We need a cover for the driver board that lies on top of a square motor. It keeps fingers and dust off the board and lets the host's lead out.

Datum: the motor flange's rear face and the motor axis, in mm.

- Motor: 57 square, 95 long. Behind its first 6.5 the long corners are cut back 11 by 11, so its top is 35 wide.
- Flange: 71 wide, reaching 44.5 above the axis. It has M2.5 threads 32.5 to each side and 11.3 above the axis.
- Board: 62 wide, from 1.5 to 54 behind the flange, its top 30.6 above the axis. Plugs and wires reach about 38 above.
- Lead: a bundle 5.3 thick on the middle line, leaving rearward 32.2 above the axis. It has a plug at each end and is already plugged into the board when the cover slides on from behind. A clip holds it on the motor's top, from 81 to 91 behind the flange; the clip reaches 3.7 to one side of the middle line, 15.5 to the other, and 36 above the axis.

Room: up to 110 behind the flange. The motor's surface reaches 65 °C. Any plastic must be V-0. Someone may press on the top. We build 10,000 a year.

The cover slides on along the motor, so it can also leave its mould that way. I make it of ABS V0, injection-moulded with walls of 2 mm, 1.5 in the tabs, and its sides narrow toward the rear by 0.5 degrees. No side action is needed.

The hood is 71 wide at the flange and 97.2 long, which clears the board by about 2 mm on each side. Its lower edge turns in to the motor, with 0.2 mm of play at the rear. The screws sit lower than that edge, so a tab reaches down on each side. The tabs are 21 mm long, hollow, and end in a 2 mm wall under the screw head.

The lead can't be threaded through a hole with its plugs on. The rear wall therefore has a slot 10 wide that is open below and drops over the bundle. Two ribs stand 0.2 mm above the motor near the rear and carry a hand's push. The roof falls over its last 16 mm.

CAD program (FreeCAD, mm):

```python
"""Cover. x runs rearward from the flange's rear face, y = 0 is the motor axis, and z = 0 is the motor's underside, 28.5 below that axis."""

import math
import FreeCAD as App
import Part
from FreeCAD import Vector

MOTOR_SQUARE, MOTOR_L = 57, 95
MOTOR_Z = MOTOR_SQUARE / 2
CLEARANCE = {2.5: 2.7, 3: 3.4, 4: 4.5}
CASE_H = 73
OUTER_DRAFT = 1
BOSS_DRAFT = 3
FLANGE_W = 71
EAR_Y = 32.5
COVER_SCREWS = [(-EAR_Y, 11.3), (EAR_Y, 11.3)]  # y, and height over the motor axis
COVER_TOP, COVER_LEDGE, COVER_R, COVER_DRAFT = 72.5, 43.5, 2.5, 0.5
COVER_L, CREASE_X, ROOF_END = 97.2, 81, 68.3
TAB_L, TAB_BOTTOM = 21, 31.5
REST_Y, REST_L, REST_T = 14, 3.2, 1.2  # two ribs by which the cover's rear end rests on the motor
COVER_WALL, TAB_WALL, COVER_PLAY = 2, 1.5, 0.2
EXIT_W, EXIT_TOP = 10, 64.5


def slope(degrees):
    return math.tan(math.radians(degrees))


def drafted_block(x, y, z, front=0, rear=0):
    """A block over the given ranges, its section grown on every side by front at its low x end and by rear at its high x end."""
    wedge = Part.makeWedge(z[0] - front, x[0], y[0] - front, y[0] - rear, z[0] - rear,
                           z[1] + front, x[1], y[1] + front, y[1] + rear, z[1] + rear)
    # the wedge tapers along its y: turn its x, y, z to z, x, y
    return wedge.rotated(Vector(0, 0, 0), Vector(1, 1, 1), 240)


def cover_hood(inset):
    """The long hood with its falling roof, or the room inside it."""
    length = COVER_L - inset
    crease = COVER_TOP - CREASE_X * slope(COVER_DRAFT)
    side = [(0, COVER_LEDGE + inset), (length, COVER_LEDGE + inset + length * slope(COVER_DRAFT)), (length, ROOF_END - inset * 0.75),
            (CREASE_X, crease - inset), (0, COVER_TOP - inset)]
    side = [Vector(x, -FLANGE_W, z) for x, z in side]
    hood = Part.Face(Part.makePolygon(side + side[:1])).extrude(Vector(0, 2 * FLANGE_W, 0))
    plan = [Vector(x, way * (FLANGE_W / 2 - inset - x * slope(COVER_DRAFT)), 0) for x, way in ((0, -1), (COVER_L, -1), (COVER_L, 1), (0, 1))]
    hood = hood.common(Part.Face(Part.makePolygon(plan + plan[:1])).extrude(Vector(0, 0, CASE_H))).removeSplitter().Solids[0]
    eaves = [e for e in hood.Edges
             if abs(e.CenterOfMass.y) > MOTOR_Z and e.CenterOfMass.z > MOTOR_SQUARE + 3 and e.CenterOfMass.x > 1]
    rear = [e for e in hood.Edges if abs(e.CenterOfMass.x - length) < 0.01 and e.CenterOfMass.z > COVER_LEDGE + 5]
    return hood.makeFillet(max(COVER_R - inset, 1), eaves + rear)


def cover_tab(way, inset):
    """A tab that reaches down beside the motor, or the pocket in it."""
    inner = MOTOR_Z + COVER_PLAY + MOTOR_L * slope(COVER_DRAFT) + inset if inset else MOTOR_Z
    length = TAB_L - (COVER_WALL if inset else 0)
    bottom = TAB_BOTTOM + inset
    return drafted_block((0, length), sorted((way * inner, way * (FLANGE_W / 2 - inset))),
                         (bottom, bottom + COVER_LEDGE - TAB_BOTTOM + 2 * COVER_WALL), rear=-length * slope(COVER_DRAFT))


def exit_profile(x, growth):
    """The outline of the wires' slot at x, grown on every side."""
    y, top, r = EXIT_W / 2 + growth, EXIT_TOP + growth, 2 + growth
    bottom = EXIT_TOP - MOTOR_Z - growth
    k = r * (1 - math.sqrt(0.5))
    a, b = Vector(x, -y, bottom), Vector(x, y, bottom)
    c, d = Vector(x, y, top - r), Vector(x, y - r, top)
    e, f = Vector(x, r - y, top), Vector(x, -y, top - r)
    return Part.Wire([
        Part.LineSegment(a, b).toShape(),
        Part.LineSegment(b, c).toShape(),
        Part.Arc(c, Vector(x, y - k, top - k), d).toShape(),
        Part.LineSegment(d, e).toShape(),
        Part.Arc(e, Vector(x, k - y, top - k), f).toShape(),
        Part.LineSegment(f, a).toShape(),
    ])


def cover_room():
    """All that the core forms: the room for the board, the tabs' pockets, and the way for the motor and the wires."""
    rear = COVER_L - COVER_WALL
    half = MOTOR_Z + COVER_PLAY
    top = COVER_LEDGE + 2 * COVER_WALL
    motor = drafted_block((0, rear), (-half, half), (top - MOTOR_Z, top), front=rear * slope(COVER_DRAFT))
    # the wires' slot is open below, so that the harness needn't be threaded
    wires = Part.makeLoft([exit_profile(COVER_L, 0), exit_profile(rear, COVER_WALL * slope(BOSS_DRAFT))], True, True)
    screws = [Part.makeCylinder(CLEARANCE[2.5] / 2, COVER_WALL, Vector(TAB_L - COVER_WALL, y, MOTOR_Z + h), Vector(1, 0, 0))
              for y, h in COVER_SCREWS]
    room = cover_hood(COVER_WALL).multiFuse([motor, wires, cover_tab(-1, TAB_WALL), cover_tab(1, TAB_WALL)] + screws).removeSplitter()
    bottom = MOTOR_SQUARE + COVER_PLAY
    for way in (-1, 1):
        y = way * REST_Y
        room = room.cut(drafted_block((rear - REST_L, rear), (y - REST_T / 2, y + REST_T / 2),
                                      (bottom, bottom + COVER_TOP - MOTOR_SQUARE), front=-REST_L * slope(OUTER_DRAFT)))
    return room


def cover_skin():
    return cover_hood(0).multiFuse([cover_tab(-1, 0), cover_tab(1, 0)]).removeSplitter()


result = cover_skin().cut(cover_room()).removeSplitter()
Part.show(result)
```
